Design the lid of the mower's hose-proof electronics box. Datum: joint plane z=0, centre line x=0, rear axle y=0.

- Lower half: outline (±78,−345), (±122,−270), (±122,70), (±92,100). From 1.2 outside it runs a groove 4.6 wide, 5 deep, holding 4 mm sponge cord. 4.2 mm screws rise at (±38,−358.5), (±117,−305), (±135.5,−205/−125/−45/45), (±55,113.5).
- Sprung shell posts, Ø16.6, 26 deep: (±62,−303,18), (±99,25,50); 54 N upward each. A cap holds each down by two 2.9 mm screws, 17 to either side: along x in front, along y behind.
- Height spindle Ø16 at (0,−185); its knob's lug stops here, radius 20, 3 N m.
- Stop button: pivots Ø4 at (±68,−40,59), guide pillars (±62.5,76,68), springs (±18,80); lands at (0,71) and (0,89) with 200 N.
- Console on top: screws (±47.5,12,50), (±37,−104,64); cables Ø26 at (0,−35).
- Hung below: boards (±80,25,16.6), (90,−51/−25,39); computer (−36/76,−92,38).
- Main board's top edge: y=85, z=30.
- Vent Ø12, (−85,−90).

60,000 a year.

The lid must seal, carry the shell and locate most of what sits above or hangs below it. I mould it in ASA, 3.5 mm thick, with everything drawn vertically so that the tool needs no slides.

The deck lies at z=50 and steps down to 18 at the nose, where the front posts stand. The post sockets are closed cups, so water in them stays outside. A tongue enters the groove and leaves the cord 2.8 mm, a 30 % squeeze. The 14 screw bosses stand outside the cord and are blind.

Four ribs, 7 mm deep, cross under the deck. Short ribs at the rear back the main board's edge, and two of them press it down.

The knob's stop is an arc wall 3.1 mm thick at its root and 2.9 where the lug meets it. At 3 N m the lug pushes its end with 150 N over about 16 mm², or 9 MPa. The spindle's bore has a seat for an O-ring from below.

The model, in CadQuery:

```python
"""Upper chassis. The joint plane, z = 0 in the brief, lies at z = 140 here; x and y are the brief's."""

import math
import cadquery as cq

DRAFT, RIB_DRAFT, RIB = 1, 0.6, 1.8
SWEEP = 999  # a corner rounded as far as its two sides allow
SMALL_SCREW, COVER_SCREW, CHASSIS_SCREW = 2.9, 3.5, 4.2  # thread-forming screws for plastics
PILOT = {SMALL_SCREW: 2.3, COVER_SCREW: 2.8, CHASSIS_SCREW: 3.35}
CLEAR = {SMALL_SCREW: 3.3, COVER_SCREW: 4, CHASSIS_SCREW: 4.7}
BOSS = {SMALL_SCREW: 6.5, COVER_SCREW: 7.5, CHASSIS_SCREW: 9}
PLAY = 0.15
WALL = 3.5
SPLIT_Z = 140
DECK_Z = 190
NOSE_DECK_Z = 158
CHASSIS = [(0, -345, 0), (78, -345, 25), (122, -270, 40), (122, 70, 20), (92, 100, 20), (0, 100, 0)]
LID_DRAFT = 5
FLANGE_W = 19
LID_BLEND = 5.3
CORD_D, GROOVE, GROOVE_DEPTH, CORD_SQUEEZE = 4, (1.2, 5.8), 5, 1.2
CHASSIS_SCREWS = [(38, -358.5), (117, -305), (135.5, -205), (135.5, -125), (135.5, -45), (135.5, 45), (55, 113.5)]
BOARD_T = 1.6
MAIN_BOARD, MAIN_BOARD_AT, BOARD_FORKS_X, BOARD_BACKS_X = (188, 90), (0, 85.6, 125), (-16, 16), (-81, -55, -31.5, 31.5, 56.5, 81)
EDGE_TRIM, TRIM_SQUEEZE = (50, 4.4, 3, 2), 0.4  # length, width, legs and back of the rubber channel on the main board's top edge
REAR_BOARD_AT = (0, 25, 155)
REAR_HOLES_X = 80
BUMP_BOARD_AT = (90, -38, 177.4)
BUMP_HOLES_Y = 13
VENT_AT, VENT_D = (-85, -90), 12
DUCT_AT, DUCT_D = (0, -35), 26
VISION_AT = (20, -92, 178)
VISION_EAR_X = 56
HEAD_Y = -185
GUIDE_TOP_Z = 175
CAM_TURN = 300
NOTCHES = 18
DETENT_HUB = (16, 194)
SPINDLE_GLAND = (19.45, 178.6, 181.3)  # the O-ring's room, between a step of the spindle and the lid: diameter, bottom, top
KNOB_D, KNOB_Z, KNOB_LUG, KNOB_STOP_R = 54, (193, 219), 4.5, (18.3, 21.4)
TICKS = CAM_TURN * NOTCHES // 360 + 1
POSTS = [(62, -303, NOSE_DECK_Z, 0), (99, 25, DECK_Z, 90)]  # x, y, the deck's z, way of the cap
SOCKET_D = 17
SOCKET_DEPTH = 26
POST_CAP_SCREW = 17
CONSOLE_BOSSES = [(47.5, 12, DECK_Z), (37, -104, DECK_Z + 14)]
STOP_LEVELS = [
    (199, [(0, 57, 0), (53, 57, 4), (48, 103, 11), (0, 106, SWEEP)]),
    (220, [(0, 57.5, 0), (52, 57.5, 4), (47, 102, 11), (0, 105, SWEEP)]),
    (229, [(0, 65, 0), (46, 65, 3), (42, 95, 7), (0, 97, SWEEP)]),
]
STOP_HINGE = (0, -40, STOP_LEVELS[0][0])
TRUNNION_D = 4
STOP_PILLAR = (62.5, 76)
STOP_EAR_Z = 208
CRADLE_X, CRADLE_SCREW, CRADLE_Z = (65.8, 71), (70.2, -34.7), 201.1
STOP_SPRING_AT = (18, 80)


def tan(degrees):
    return math.tan(math.radians(degrees))


def polar(r, degrees):
    return r * math.cos(math.radians(degrees)), r * math.sin(math.radians(degrees))


def both(half):
    """An outline or a set of places with its mirror image about x = 0."""
    whole = [*half, *((-p[0], *p[1:]) for p in reversed(half) if p[0])]
    return [p for p in whole if p[0] or len(p) != 3 or p[2]]


def outline(points, z=0, grow=0):
    """A closed wire of lines and tangent arcs at height z, grown outward by so much."""
    flat = [cq.Vector(p[0], p[1], z) for p in points]
    sense = math.copysign(1, sum(a.cross(b).z for a, b in zip(flat, flat[1:] + flat[:1])))
    bends = []
    for before, here, after, point in zip(flat[-1:] + flat[:-1], flat, flat[1:] + flat[:1], points):
        a, b = (here - before).normalized(), (after - here).normalized()
        half = math.tan(a.getAngle(b) / 2)
        corner = here + cq.Vector(a.y + b.y, -a.x - b.x, 0) * (sense * grow / (1 + a.dot(b)))
        radius = min(point[2], 0.46 * min((here - before).Length, (after - here).Length) / half) if len(point) > 2 else 0
        reach = radius and half * max(radius + grow * math.copysign(1, sense * a.cross(b).z), 0.3)
        bends.append((corner - a * reach, a, corner + b * reach, reach))
    edges = []
    for (start, way, end, reach), following in zip(bends, bends[1:] + bends[:1]):
        if reach:
            edges.append(cq.Edge.makeTangentArc(start, way, end))
        edges.append(cq.Edge.makeLine(end, following[0]))
    return cq.Wire.assembleEdges(edges)


def block(points, z0, z1, draft=DRAFT, grow=0, on=cq.Location()):
    """An outline extruded from z0 to z1, narrowing by the draft."""
    if not draft:
        return cq.Solid.extrudeLinear(outline(points, z0, grow), [], cq.Vector(0, 0, z1 - z0)).moved(on)
    return cq.Solid.makeLoft([outline(points, z0, grow), outline(points, z1, grow - abs(z1 - z0) * tan(draft))], True).moved(on)


def peg(d, z0, z1, draft=DRAFT):
    """A round boss, or the room of a hole: d across at z0, narrowing toward z1."""
    high, foot, way = abs(z1 - z0), cq.Vector(0, 0, z0), cq.Vector(0, 0, math.copysign(1, z1 - z0))
    if not draft:
        return cq.Solid.makeCylinder(d / 2, high, foot, way)
    return cq.Solid.makeCone(d / 2, d / 2 - high * tan(draft), high, foot, way)


def bore(d, z0, z1):
    return peg(d, z0, z1, 0)


def pilot(screw, mouth, floor):
    """The room of a cored hole for a thread-forming screw."""
    return peg(PILOT[screw], mouth, floor, RIB_DRAFT)


def seat(d, z0, z1, lead=0.5):
    """The room of a fitting bore with a lead-in at its mouth, z0."""
    way, r = math.copysign(1, z1 - z0), d / 2
    profile = [(0, z0), (r + lead, z0), (r, z0 + way * lead), (r, z1), (0, z1)]
    return cq.Workplane("XZ").polyline(profile).close().revolve(360, (0, 0, 0), (0, 1, 0))


def rib(a, b, z0, z1, thick=RIB):
    """A rib from a to b that stands on z0 and is so thick at its tip, z1."""
    a, b = cq.Vector(*a), cq.Vector(*b)
    side = (b - a).normalized().cross(cq.Vector(0, 0, thick / 2))
    return block([(p.x, p.y) for p in (a + side, b + side, b - side, a - side)], z1, z0, -RIB_DRAFT)


def at(places, shape):
    """A copy of the shape at each place."""
    return cq.Workplane("XY").pushPoints(places).eachpoint(lambda place: shape.moved(place))


SIDE = cq.Location(cq.Plane.named("YZ"))


def post_places():
    """The mouth of each post's socket, and the way that its cap lies."""
    return [cq.Location(cq.Vector(x, y, z), cq.Vector(0, 0, 1), turn) for x, y, z, turn in both(POSTS)]


def screw_boss(body, places, screw, root, tip):
    """The body with bosses that stand on root, cored for their screws from the tip."""
    return body.union(at(places, peg(BOSS[screw], tip, root, -RIB_DRAFT))).cut(at(places, pilot(screw, tip, root)))


def lid(wall):
    def on_rim(edge):
        middle = edge.Center()
        across = abs(middle.x) < 1 and -300 < middle.y < -200  # the bends between the two decks
        return edge.BoundingBox().zmin > SPLIT_Z + 1 and not across

    return (
        cq.Workplane(obj=block(both(CHASSIS), SPLIT_Z, DECK_Z + 5, LID_DRAFT, -wall))
        .cut(block([(-400, NOSE_DECK_Z), (-275, NOSE_DECK_Z, 6), (-245, DECK_Z, 12), (110, DECK_Z), (110, 210), (-400, 210)], -150, 150, 0, wall, SIDE))
        .edges()
        .filter(on_rim)
        .fillet(LID_BLEND - wall)
    )


def vision_screws():
    return [(VISION_AT[0] + s * VISION_EAR_X, VISION_AT[1]) for s in (-1, 1)]


def rear_screws():
    return both([(REAR_HOLES_X, REAR_BOARD_AT[1])])


def bump_screws():
    return [(BUMP_BOARD_AT[0], BUMP_BOARD_AT[1] + s * BUMP_HOLES_Y) for s in (-1, 1)]


flange_z, ceiling, floor, spindle_z = SPLIT_Z + 3, DECK_Z - WALL, -SOCKET_DEPTH, GUIDE_TOP_Z + 3.2
board_top, (_, width, legs, back) = MAIN_BOARD_AT[2] + MAIN_BOARD[1] / 2, EDGE_TRIM
jaws, slit = ([(MAIN_BOARD_AT[1] - BOARD_T / 2 + y, board_top + z) for y, z in both([(half + 1.3, -legs), (half + 0.05, 1.5 - legs), (half, top)])]
              for half, top in ((width / 2 - 0.2, back - TRIM_SQUEEZE), (BOARD_T / 2, 1)))
(_, hinge_y, hinge_z), slot, rear_z = STOP_HINGE, TRUNNION_D / 2 + PLAY, REAR_BOARD_AT[2] + BOARD_T

room = lid(WALL).cut(at(vision_screws(), peg(BOSS[SMALL_SCREW], VISION_AT[2], DECK_Z, -DRAFT)))
for places, notch in ((BOARD_FORKS_X, jaws), (BOARD_BACKS_X, slit)):  # two forks press on the main board's rubber channel, and the others back its edge
    fork = rib((0, MAIN_BOARD_AT[1] - 8), (0, 104), DECK_Z, board_top - legs).cut(block(notch, -100, 100, 0, on=SIDE))
    room = room.cut(at([(x, 0) for x in places], fork))
room = room.cut(at([(0, y) for y in (-118, -66, -8, 54)], rib((-125, 0), (125, 0), DECK_Z, ceiling - 7)))
room = room.cut(at([(0, HEAD_Y)], peg(DETENT_HUB[0] + 8, spindle_z, DECK_Z, -DRAFT)))  # this holds the spindle's O-ring, and keeps the spindle down when the mower lies on its back

chassis = lid(0).union(block(both(CHASSIS), SPLIT_Z, flange_z, DRAFT, FLANGE_W))
flange_top = chassis.faces("|Z").filter(lambda f: abs(f.Center().z - flange_z) < 0.01).val()
chassis = chassis.newObject([e for wire in flange_top.innerWires() for e in wire.Edges()]).fillet(WALL / 2)
tongue_z = SPLIT_Z - GROOVE_DEPTH + CORD_D - CORD_SQUEEZE
tongue = cq.Workplane(obj=block(both(CHASSIS), SPLIT_Z, tongue_z, 3, GROOVE[1] - 1)).cut(block(both(CHASSIS), SPLIT_Z, tongue_z, -3, GROOVE[0] + 1))
chassis = chassis.union(tongue).cut(room)

chassis = (
    chassis
    .union(at(both(CHASSIS_SCREWS), peg(BOSS[CHASSIS_SCREW] + 0.5, flange_z, SPLIT_Z + 16.5)))
    .cut(at(both(CHASSIS_SCREWS), pilot(CHASSIS_SCREW, SPLIT_Z, SPLIT_Z + 14)))
)

cap_screws = [post * cq.Location(cq.Vector(x, 0, 0)) for post in post_places() for x in (-POST_CAP_SCREW, POST_CAP_SCREW)]
chassis = (
    chassis
    .union(at(post_places(), peg(SOCKET_D + 5, floor - 2.5, -1, -DRAFT)))
    .cut(at(post_places(), peg(SOCKET_D, floor, 0.5, -RIB_DRAFT)))
    .union(at(cap_screws, peg(BOSS[SMALL_SCREW] + 2, -10, -1, -DRAFT)))
    .cut(at(cap_screws, pilot(SMALL_SCREW, 0, -8)))
)

chassis = (
    chassis
    .cut(at(vision_screws(), pilot(SMALL_SCREW, VISION_AT[2], ceiling + 0.5)))
    .union(at(rear_screws(), peg(BOSS[SMALL_SCREW] - 0.7, rear_z, ceiling + 0.5, -RIB_DRAFT)))
    .cut(at(rear_screws(), pilot(SMALL_SCREW, rear_z, rear_z + 12)))
)
for x, y in rear_screws():  # each ties a boss to a post's socket
    chassis = chassis.union(rib((x * 1.03, y), (x * 1.12, y), ceiling + 0.5, DECK_Z + floor))
chassis = screw_boss(chassis, bump_screws(), SMALL_SCREW, ceiling + 1, BUMP_BOARD_AT[2] + BOARD_T)

# the height spindle's bore and O-ring seat, and the scale round it
head = [(0, HEAD_Y)]
stop_z, unused = KNOB_Z[0] + 6, [(0, 0), polar(40, CAM_TURN), polar(40, 0)]  # the knob's lug meets both ends of this wall
stop_wall = (
    peg(2 * KNOB_STOP_R[1], DECK_Z, stop_z)
    .cut(peg(2 * KNOB_STOP_R[0], DECK_Z, stop_z, -DRAFT))
    .intersect(block(unused, DECK_Z, stop_z, RIB_DRAFT, 0.03 - KNOB_LUG / 2))
)
ticks = (
    cq.Workplane("XY", origin=(0, HEAD_Y, DECK_Z))
    .polarArray(KNOB_D / 2 + 7, -90, CAM_TURN, TICKS)
    .rect(8, 1.4)
    .extrude(-0.5)
)
chassis = (
    chassis
    .union(at(head, peg(DETENT_HUB[0] + 5, DECK_Z, KNOB_Z[0] - 0.5)))
    .cut(at(head, peg(DETENT_HUB[0] + 0.4, KNOB_Z[0] - 0.5, GUIDE_TOP_Z, -RIB_DRAFT)))
    .cut(seat(SPINDLE_GLAND[0], spindle_z, SPINDLE_GLAND[2]).translate((0, HEAD_Y, 0)))
    .union(at(head, stop_wall))
    .cut(ticks)
)

# pedestals for the console's front screws
chassis = (
    chassis
    .union(at(both(CONSOLE_BOSSES[1:]), peg(13, 0, DECK_Z - 1 - CONSOLE_BOSSES[1][2], -2)))
    .cut(at(both(CONSOLE_BOSSES[1:]), peg(7.6, -WALL, -20, -2)))
    .cut(at(both(CONSOLE_BOSSES), bore(CLEAR[COVER_SCREW], -WALL, 0)))
)

chassis = screw_boss(chassis, both([STOP_PILLAR]), SMALL_SCREW, DECK_Z, STOP_EAR_Z)
cradle = rib((0, hinge_y - 5), (0, CRADLE_SCREW[1] - 1), DECK_Z, CRADLE_Z, 2.2)
chassis = chassis.union(at([(s * x, 0) for x in CRADLE_X for s in (-1, 1)], cradle))  # cradles for the stop button's trunnions
chassis = screw_boss(chassis, both([CRADLE_SCREW]), SMALL_SCREW, DECK_Z, CRADLE_Z)
chassis = chassis.cut(block([(hinge_y - slot - 0.1, CRADLE_Z), (hinge_y - slot, hinge_z - slot, slot), (hinge_y + slot, hinge_z - slot, slot), (hinge_y + slot + 0.1, CRADLE_Z)], -80, 80, 0, on=SIDE))

chassis = (
    chassis
    .union(at(both([STOP_SPRING_AT]), peg(8.6, DECK_Z, DECK_Z + 8, 2).cut(peg(5, DECK_Z, DECK_Z + 8, -2))))
    .cut(at([DUCT_AT], peg(DUCT_D, DECK_Z, ceiling)))
    .cut(at([VENT_AT], peg(VENT_D, ceiling, DECK_Z, -RIB_DRAFT)))
)

result = chassis
```
